An aluminium piston must not rub on its aluminium cylinder. Please design the ring that guides its head.

The cylinder is honed and hard anodised, 60 mm in bore. The head is 59.4 mm across. Beside its O-ring groove a land 5.6 mm wide is free, and we will cut a groove in it to suit your ring, at most 2 mm deep and with at least 1 mm of metal left on each side. The ring must go on over the one-piece head. It does not have to hold air.

The piston strokes 22 mm, lightly greased, between -20 and 80 °C. At 8 bar the offset rack presses the head sideways with up to 1.8 kN. Each actuator has two pistons, so the yearly number is 6,000.

Acetal slides well on anodised aluminium with little grease, and a plain ring of it is cheap to injection mould.

The ring is 59.8 mm outside, 1.5 mm thick and 3 mm wide. It stands 0.2 mm beyond the head and has 0.1 mm of play to the bore, so it touches before the metal does. At 1.8 kN the pressure is 1,800 / (59.8 x 3), about 10 MPa. A groove 3.2 mm wide and 1.3 mm deep holds it and leaves 1.2 mm of metal on each side.

A 2 mm split lets it spring open over the head. The gap also takes up heat: from 20 to 80 °C the ring grows about 1.2 mm round its length, and without a gap it could tighten in the cylinder.

The part in OpenSCAD (millimetres):

```openscad
// Slide ring.

$fn = 240;

BORE = 60;
RING_T = 1.5;      // thickness
RING_W = 3;        // width
RING_PLAY = 0.2;   // play on the diameter
RING_SPLIT = 2;    // split

module make_ring(inner, outer, height) {
    linear_extrude(height)
        difference() {
            circle(d = outer);
            circle(d = inner);
        }
}

bore = BORE;

module ring() {
    difference() {
        make_ring(bore - RING_PLAY - 2 * RING_T, bore - RING_PLAY, RING_W);
        translate([0, -RING_SPLIT / 2, -RING_W])
            cube([bore, RING_SPLIT, 3 * RING_W]);
    }
}

ring();
```
